- Side plate of a powered prosthetic ankle, one on each side.
- Datum: ankle axis; x toward the heel, z up. The plates lie between y = 22 and 27 mm.
- Foot pivot: bush of 17 mm outside at (0, 0), with a 23 mm flange on the plate's inner face, 1.8 kN.
- Swinging drive: bush of 10 mm outside at (45, 55.5), with a 15 mm flange on the plate's inner face, 1.3 kN.
- Top block: 10 mm round tenon at (-10, 73.5); flat tenon 7.5 mm high, x = 16 to 29, with a 1.5 mm root radius; M5 screws at x = 0 and 10. It passes on 58 Nm per plate.
- Spring bar: 8 mm tenon at (-28.5, -10.8), up to 2 kN; M5 screw at (-19, -12.5).
- M3 screws: battery sleeve (-3.9, 18.5), (-2.8, 29.4); covers (-10, 57), (26, 30). Encoder: M2.5 at (±14, 0).
- Motor leads cross near (12, 24).
- Stop pads on the foot, 26 mm below the axis, meet the plate at 20 degrees each way.
- A pyramid's base at z = 82 must not touch it.
- 200 a year.

All interfaces lie in one plane, so this is 5 mm plate of 7075-T6: laser-cut to outline, then with its holes and mortise machined in one set-up, since pivot, drive and tenons must agree.

The tenons carry the moment and the screws only clamp. Round and flat tenon are 32.5 mm apart, so 58 Nm gives 1.8 kN on each. The pivot also pushes up 0.5 kN harder than the drive pulls down, which makes it 2.1 kN on the round one and 1.6 kN on the flat one. The round one bears on the 4.2 mm between its seat's lead-ins, at 50 MPa. The flat one bears on the 2 mm between the mortise's chamfers, along 5.5 mm of straight edge, at 150 MPa. 7075-T6 yields at about 500 MPa. The mortise is 0.2 mm longer at each end than the flat tenon. It fixes the height alone, and the two tenons do not fight over their distance.

A 1.5 mm chamfer round the mortise clears the tenon's root. It is cut on both faces, and so are the 0.4 mm lead-ins of the two round tenon seats and the two bush seats, so that the same plate can serve left and right. The bushes enter from the inner face, which is one face of the plate on the left and the other on the right. With a lead-in on one face only, the bushes on one side of the leg would start on a sharp edge.

Two straight lower edges, 26 mm from the axis and sloped at 20 degrees, meet the stop pads flat. The top edge ends at z = 81.5, which keeps the pyramid's base off a cut edge. A slot 11 mm high passes the leads. The swinging drive moves them in it at every step, and on sharp edges they could chafe through, so the slot's edges are rounded by 0.5 mm on both faces.

CAD program (FreeCAD, mm):

```python
"""Ankle frame. One plate for both sides. Its origin is on the ankle axis; its two lower edges meet the stop pads.

The plate is drawn from y = 0 to 5, and moved out to its place on either side of the leg.
Constants such as TRUNNION are places on the whole leg, where the ankle axis is at x = -2, z = 70.
"""

import math
import FreeCAD as App
import Part
from FreeCAD import Vector

X, Y, Z = Vector(1, 0, 0), Vector(0, 1, 0), Vector(0, 0, 1)
SIDES = (-1, 1)
CLEAR = {2.5: 2.9, 3: 3.4, 4: 4.5, 5: 5.5, 6: 6.6, 8: 9.0}
LEAD_IN = 0.4
PIN_D = 8
BUSH_D = 10
ENCODER_HOLES = 14
ANKLE, ANKLE_RANGE, LEVER = Vector(-2, 0, 70), 20, 45
NUT_PIN = ANKLE + X * LEVER
TRUNNION = Vector(NUT_PIN.x, 0, 125.5)
PLATE_Y = 22
PLATE_OUT = 27
PIVOT_BUSH = 17
SOLE_PLATE = -44
STOP_R = 26
STOP_END = 25
TOE_SPRING = ANKLE + Vector(-30, 0, SOLE_PLATE + 4)
TOE_SPRING_FITTED = 31.2
SPRING_BAR = TOE_SPRING + Z * TOE_SPRING_FITTED
BAR_TENON = (1.5, -2)
BAR_SCREW = (11, -3.7)
TOP_BLOCK = Vector(0, 0, 138)
TOP_BLOCK_T = 14
TOP_HOLES_Z, TENON_D, TENON_X, TENON_SCREWS = 5.5, 10, -12, (-2, 8)  # a round and a flat tenon carry the moment
FLAT_TENON, FLAT_TENON_T, FLAT_ROOT, MORTISE_PLAY = (14, 27), 7.5, 1.5, 0.2  # the flat tenon's two ends, its height, its root radius, and the mortise's play at each end
FRAME_SETBACK = 0.5  # the sensing pyramid bears on the top block alone, clear of the frames' cut edges
SLOT_EDGE = 0.5  # rounds the edges on which the motor's leads rub
SENSOR = TOP_BLOCK + Z * TOP_BLOCK_T
PACK_LEAN = 6
ANKLE_PACK = App.Placement(Vector(-26, 0, 69.5), App.Rotation(Y, PACK_LEAN))
SLEEVE_EARS = [(18, 21), (18, 32)]
COVER_SCREWS = ((-12, 127), (24, 100))


def round_about(*circles):
    """The outline that runs anticlockwise round circles (x, z, radius); a negative radius is an inside corner."""
    touches = []
    for (x0, z0, r0), (x1, z1, r1) in zip(circles, circles[1:] + circles[:1]):
        out = math.atan2(z1 - z0, x1 - x0) - math.acos((r0 - r1) / math.hypot(x1 - x0, z1 - z0))
        touches.append(out)
    edges = []
    for k, (x, z, r) in enumerate(circles):
        start, end = touches[k - 1], touches[k]
        sweep = (end - start) % (2 * math.pi) if r > 0 else -((start - end) % (2 * math.pi))
        arc = [Vector(x + r * math.cos(start + sweep * f), 0, z + r * math.sin(start + sweep * f)) for f in (0, 0.5, 1)]
        x1, z1, r1 = circles[(k + 1) % len(circles)]
        line_end = Vector(x1 + r1 * math.cos(end), 0, z1 + r1 * math.sin(end))
        edges += [Part.Arc(*arc).toShape(), Part.LineSegment(arc[2], line_end).toShape()]
    return Part.Face(Part.Wire(edges))


def across(face, depth):
    """Extrudes a side view from y = 0 to depth, and moves it from its place on the leg to the piece's origin."""
    return face.translated(ANKLE * -1).extrude(Y * depth)


def mouths(shape):
    """The edges of the openings in the plate's two sides."""
    sides = [f for f in shape.Faces if f.BoundBox.YLength < 0.01]
    return [e for side in sides for w in side.Wires if not w.isSame(side.OuterWire) for e in w.Edges]


def drilled(places, d, depth):
    return [Part.makeCylinder(d / 2, depth, place, Y) for place in places]


def reamed(place, d, depth):
    """A seat with a lead-in on both faces, as the plate serves left and right."""
    seat = Part.makeCylinder(d / 2, depth, place, Y)
    near = Part.makeCone(d / 2 + LEAD_IN, d / 2, LEAD_IN, place, Y)
    far = Part.makeCone(d / 2 + LEAD_IN, d / 2, LEAD_IN, place + Y * depth, Y * -1)
    return seat.fuse([near, far])


def flat_tenon_outline(longer=0.0):
    """The side view of the flat tenon or its mortise, about its middle height."""
    (front, rear), half = FLAT_TENON, FLAT_TENON_T / 2
    return round_about((front - longer + half, 0, half), (rear + longer - half, 0, half))


def sleeve_screws():
    return [ANKLE_PACK.multVec(Vector(x, 0, z)) for x, z in SLEEVE_EARS]


def through(points):
    return [Vector(x, 0, z) - ANKLE for x, z in points]


t, top = PLATE_OUT - PLATE_Y, SENSOR.z - FRAME_SETBACK
toe, heel = (ANKLE + App.Rotation(Y, -s * ANKLE_RANGE).multVec(Vector(s * STOP_END, 0, 4 - STOP_R)) for s in SIDES)

frame = across(round_about((ANKLE.x, ANKLE.z, STOP_R), (heel.x, heel.z, 4), (42, 100, -10), (TRUNNION.x, TRUNNION.z, 8), (39, 139, -5), (31, top - 3, 3),
                           (-14.5, top - 5, 5), (-30, 88, -10), (-31.5, 64, 4), (toe.x, toe.z, 4)), t)
mortise = flat_tenon_outline(longer=MORTISE_PLAY).translated(Z * (TOP_BLOCK.z + TOP_HOLES_Z))
frame = frame.cut(across(mortise, t))
frame = frame.makeChamfer(FLAT_ROOT, mouths(frame))
frame = frame.cut(across(round_about((8, 94, 5.5), (13, 94, 5.5)), t))  # the motor's leads
# the slot's edges alone, not those of the mortise above it
frame = frame.makeFillet(SLOT_EDGE, [e for e in mouths(frame) if e.CenterOfMass.z < 40])

tools = drilled(through((x, TOP_BLOCK.z + TOP_HOLES_Z) for x in TENON_SCREWS), CLEAR[5], t)
tools += [
    reamed(Vector(0, 0, 0), PIVOT_BUSH, t),
    reamed(TRUNNION - ANKLE, BUSH_D, t),
    reamed(TOP_BLOCK - ANKLE + Vector(TENON_X, 0, TOP_HOLES_Z), TENON_D, t),
    reamed(SPRING_BAR - ANKLE + Vector(BAR_TENON[0], 0, BAR_TENON[1]), PIN_D, t),
]
tools += drilled([SPRING_BAR - ANKLE + Vector(BAR_SCREW[0], 0, BAR_SCREW[1])], CLEAR[5], t)
tools += drilled([p - ANKLE for p in sleeve_screws()], CLEAR[3], t)
tools += drilled(through(COVER_SCREWS), 3, t)
tools += drilled([Vector(s * ENCODER_HOLES, 0, 0) for s in SIDES], 2.5, t)
frame = frame.cut(tools)

result = frame
Part.show(result)
```
